Two inductive sensors on a carriage must tell when a sliding vertical arm is home at the top, and when it has gone too far. The arm needs a target for them.

Datum: the arm's left face (x = 0), its back face (y = 0), and z = 0 midway between two M4 threads in the back face at x = 27, z = ±8. The arm's wall is 4 mm.
- Sensors, 8 mm across, look along x at the plane of the left face from 1.5 mm away. With the arm at the top, home sits at y = 30, z = 20; the limit at y = 14, z = 38.
- Home reads at the top and clears within 20 mm of descent.
- The limit trips 3 mm above the top and stays tripped to the buffer, 44 mm up, and while that squeezes.
- The arm moves at up to 1.9 m/s.
- 300 a year.

Inductive sensors see steel best, so the target is 2 mm DC01, zinc plated. It is an angle: one leg lies on the arm's back under two M4 screws, the other stands up flush with the left face and passes 1.5 mm from both sensors.

That leg is 35 mm high. It laps the home sensor's axis by 5 mm and so covers its whole 8 mm face, and it covers the limit sensor's lane on the way. One flag serves both.

Its length sets the timing. At 70 mm it reaches from z = -35 to 35. Home, at 20, is covered at the top and clears after 15 mm of descent. The limit, at 38, trips after 3 mm of overtravel and stays covered until 73 mm, beyond the buffer even when squeezed flat.

Laser-cutting and one bend make it. The edges that switch are cut edges, so their place does not depend on the bend.

The part in CadQuery (millimetres):

```python
"""Sensor flag.

The origin lies on the arm's back face, midway between the two screws: x runs down the arm, y toward its left face, z out from its back.
The sensors and the arm are given by their places in the machine, where the brief's datum lies at (-23, -340, 520).
"""

import cadquery as cq

CLEAR = {3: 3.4, 4: 4.5, 5: 5.5, 6: 6.6, 8: 9, 10: 11, 12: 14}
FLAG_T = 2
FLAG_SCREWS = [(-8, 0, 2), (8, 0, 2)]
FLAG_RISE = 27
LIFT_HOME_SENSOR_Y = -310
LIFT_FLAG_L, FLAG_LAP = 70, 5  # a flag's edge laps its sensor's axis by FLAG_LAP
ARM_D = 32
ARM_Y = -356
ARM_BACK = ARM_Y + ARM_D / 2


def flag(length, reach, holes):
    """An angle whose free leg passes in front of the two proximity sensors"""
    inside = (FLAG_RISE - FLAG_T, FLAG_T)
    outside = (FLAG_RISE, 0)
    return (
        cq.Workplane("YZ")
        .polyline([(-8, 0), outside, (FLAG_RISE, reach), (FLAG_RISE - FLAG_T, reach), inside, (-8, FLAG_T)])
        .close()
        .extrude(length / 2, both=True)
        .edges(cq.selectors.NearestToPointSelector((0, *inside)))
        .fillet(FLAG_T)
        .edges(cq.selectors.NearestToPointSelector((0, *outside)))
        .fillet(2 * FLAG_T)
        .copyWorkplane(cq.Workplane("XY"))
        .pushPoints(holes)
        .hole(CLEAR[4], FLAG_T)
    )


result = flag(LIFT_FLAG_L, LIFT_HOME_SENSOR_Y + FLAG_LAP - ARM_BACK, FLAG_SCREWS)
```
